The last gear of a model car's steering servo turns the steering arm and the angle sensor. Heights are in mm from the underside of its teeth, on its own axis.

- Driven at 3.125:1 by an 8-tooth pinion, module 0.45, 22.5°, profile shift +0.2, 7.4 away. The pinion's own wheel, 9.66 across, starts at height 3.6.
- Lower support: fixed boss, 3.6 across, up to 2.0.
- Upper support: sleeve, 4.88 bore, from 5.6 to 8.2.
- Sensor shaft: 2.0 across, 1.4 over flats, which face the pinion at mid-travel, tip at 4.6. It must follow without backlash and take no side load.
- Arm: 4.8 spline with 40 teeth, seated at 11.3; a 2 mm self-tapping screw enters by 4.
- Fixed stops at ±100° from the side away from the pinion, heights 3.6 to 5.6, from radius 2.8 outward.
- Torque up to 0.27 N m, also against the stops.
- 300,000 a year, greased, dry surroundings.

Wheel, shaft, spline and stop lug are one piece, so no joint has to carry the 0.27 N m. The tooth force is 268 / 5.2 = 52 N. With a 3.3 mm face the roots are estimated at 111 MPa, which calls for PA6-GF30 at 120. It is injection moulded, with 25 teeth and full-round roots.

The shaft is 4.8 mm and passes the neighbouring wheel by 0.17 mm. Round the 1.7 mm screw hole, twist gives about 15 MPa. The wheel is cored out between hub and rim, leaving a 1.2 mm web, which keeps the wheel's sections thin.

A 3.65 mm bore runs on the boss. Above it a flatted socket clears the sensor shaft by 0.2 mm across; only four short ribs, each 0.04 mm tight, grip its tip. The shaft turns with the gear but can still slide and tilt.

The lug is 1.6 mm wide and reaches to radius 4.8. It meets the stops with about 70 N.

The model, in CadQuery:

```python
"""Output gear, built with the underside of its teeth on z = 0.

SHOULDER, ROOF, SPLINE_FROM and the constants ending in _Z or _TOP count from the underside of the servo's case, 19.4 lower.
"""

from math import acos, cos, pi, radians, sin, tan
import cadquery as cq

SHOULDER = 25.8
WALL = 0.8
RUN = 0.12
BOSS_PLAY = 0.05
END_FLOAT, GAP = 0.15, 0.3  # whole end float on each axis, and room between wheels that pass: 0.12 of it is left at the worst
LEAD_IN = 0.3
ROOF = SHOULDER - WALL
STAGES = [(0.3, 7, 33, 0.8), (0.3, 9, 31, 0.9), (0.35, 8, 26, 1.8), (0.45, 8, 25, 3.3)]
PRESSURE_ANGLES, BACKLASH = (20, 22.5, 22.5, 22.5), 0.045
WHEEL_FORMS = [(-0.6, 10.16, 9.32), (-0.35, 9.66, 8.72), (-0.1, 9.66, 8.55), (-0.26, 11.76, 10.45)]
FACES = [stage[3] for stage in STAGES]
GEAR1_Z = 17.1
GEAR2_Z = GEAR1_Z + FACES[0] + GAP
OUTPUT_Z = GEAR2_Z + FACES[1] + GAP
SIDE_FLOAT = END_FLOAT / 2
SHAFT_D, SPLINE_ROOT_D, SPLINE_TEETH, SPLINE_TOP, SPLINE_CHAMFER = 4.8, 4.5, 40, 30.7, 0.3
GROOVE_FLOOR, GROOVE_MOUTH, GROOVE_DEPTH, SPLINE_FROM = 0.08, 0.34, 0.2, 27.4
ARM_PILOT_D = 1.7
ARM_PILOT_DEPTH = 5.0
BOSS_D, BOSS_TOP = 3.6, 21.4  # lower bearing
HUB_D, RIM_BORE, WEB_T = 5.4, 7.6, 1.2
LUG_W = 1.6
LUG_REACH = 4.8
POT_SHAFT_D = 2.0
POT_FLATS = 1.4
SOCKET_PLAY, SOCKET_TOP = 0.2, 24.3  # keyed socket in the output gear
CRUSH, CRUSH_R, CRUSH_PITCH, CRUSH_L = 0.04, 0.2, 0.8, 1.4  # its crush ribs


def upward(z):
    return cq.Workplane("XY", origin=(0, 0, z))


def polar(radius, angle):
    return radius * cos(angle), radius * sin(angle)


def involute_teeth(module, teeth, pressure_angle, shift, tip_d, form_d):
    """Outline of a spur gear with a tooth on +X and half of the mesh's backlash; each root is one arc, tangent to both flanks."""
    alpha, step = radians(pressure_angle), 2 * pi / teeth
    base, tip, foot = module * teeth / 2 * cos(alpha), tip_d / 2, form_d / 2
    at_base = (pi / 2 + 2 * shift * tan(alpha) - BACKLASH / module / 2) / teeth + tan(alpha) - alpha
    start = max(base, foot)
    radii = [start + (tip - start) * (k / 5) ** 1.5 for k in range(6)]
    flank = [(r, at_base - tan(acos(base / r)) + acos(base / r)) for r in radii]
    inward = flank[0][1] - acos(base / start) + pi
    half_gap = step / 2 - flank[0][1]
    root = foot * cos(half_gap) - foot * sin(half_gap) * tan((inward - step / 2 - pi / 2) / 2)  # radius at the middle of the root arc
    outline = cq.Workplane("XY").moveTo(*polar(foot, -flank[0][1]))
    for k in range(teeth):
        rising, falling = ([polar(r, k * step + side * a) for r, a in flank] for side in (-1, 1))
        after, beyond = (polar(foot, k * step + a) for a in (flank[0][1], step - flank[0][1]))
        if foot < base:  # the flank is radial inside the base circle
            outline = outline.lineTo(*rising[0])
        outline = outline.spline(rising).threePointArc(polar(tip, k * step), falling[-1]).spline(falling[::-1])
        if foot < base:
            outline = outline.lineTo(*after)
        outline = outline.threePointArc(polar(root, (k + 0.5) * step), beyond)
    return outline.close()


def wheel(stage):
    """Turned so that a gap faces the pinion's tooth."""
    module, _, teeth, face = STAGES[stage]
    outline = involute_teeth(module, teeth, PRESSURE_ANGLES[stage], *WHEEL_FORMS[stage])
    return outline.extrude(face).rotate((0, 0, 0), (0, 0, 1), 180 + 180 / teeth)


def flatted(diameter, flats, height):
    """A round with two flats, which face X."""
    return (
        cq.Workplane("XY")
        .circle(diameter / 2)
        .extrude(height)
        .intersect(cq.Workplane("XY").box(flats, 2 * diameter, height, centered=(True, True, False)))
    )


def seat(diameter, depth):
    """A bore with its lead-in: mouth on z = 0, floor below."""
    r = diameter / 2
    return (
        cq.Workplane("XZ")
        .polyline([(0, 0), (r + LEAD_IN, 0), (r, -LEAD_IN), (r, -depth), (0, -depth)])
        .close()
        .revolve(360, (0, 0, 0), (0, 1, 0))
    )


top, spline_from, thrust = SPLINE_TOP - OUTPUT_Z, SPLINE_FROM - OUTPUT_Z, BOSS_TOP + SIDE_FLOAT - OUTPUT_Z
groove = cq.Wire.makePolygon(
    [
        cq.Vector(0, -GROOVE_FLOOR / 2, 0),
        cq.Vector(GROOVE_DEPTH, -GROOVE_MOUTH / 2, 0),
        cq.Vector(GROOVE_DEPTH, GROOVE_MOUTH / 2, 0),
        cq.Vector(0, GROOVE_FLOOR / 2, 0),
    ],
    close=True,
)
grooves = (
    upward(spline_from)
    .polarArray(SPLINE_ROOT_D / 2, 0, 360, SPLINE_TEETH)
    .eachpoint(lambda loc: groove.moved(loc), True)
    .extrude(top - spline_from)
)
gear = (
    cq.Workplane("XY")
    .circle(SHAFT_D / 2)
    .extrude(top)
    .faces(">Z")
    .edges()
    .chamfer(SPLINE_CHAMFER)
    .cut(grooves)
    .cut(seat(ARM_PILOT_D, ARM_PILOT_DEPTH).translate((0, 0, top)))
)

# Wheel, cored out between hub and rim
gear = gear.union(wheel(3)).cut(
    cq.Workplane("XY").circle(RIM_BORE / 2).circle(HUB_D / 2).extrude(FACES[3] - WEB_T)
)

# Stop lug; its top takes the end thrust against the sleeve
gear = gear.union(
    upward(FACES[3]).box(
        LUG_REACH, LUG_W, ROOF - SIDE_FLOAT - OUTPUT_Z - FACES[3], centered=(False, True, False)
    )
)

# Bore that runs on the deck's boss, and keyed socket for the potentiometer
gear = (
    gear.cut(seat(BOSS_D + BOSS_PLAY, thrust).rotate((0, 0, 0), (1, 0, 0), 180))
    .cut(flatted(POT_SHAFT_D + SOCKET_PLAY, POT_FLATS + SOCKET_PLAY, SOCKET_TOP - OUTPUT_Z))
    .cut(
        cq.Workplane(
            obj=cq.Solid.makeCone(POT_SHAFT_D / 2 + RUN, POT_FLATS / 2, 2 * LEAD_IN, pnt=cq.Vector(0, 0, thrust))
        )
    )
)

# Four short crush ribs hold only the tip of the flats: the sensor has no backlash, and its shaft can slide and tilt, so it takes no side load
gear = gear.union(
    upward(SOCKET_TOP - OUTPUT_Z)
    .rarray(POT_FLATS + 2 * (CRUSH_R - CRUSH), CRUSH_PITCH, 2, 2)
    .circle(CRUSH_R)
    .extrude(-CRUSH_L)
)

result = gear
```
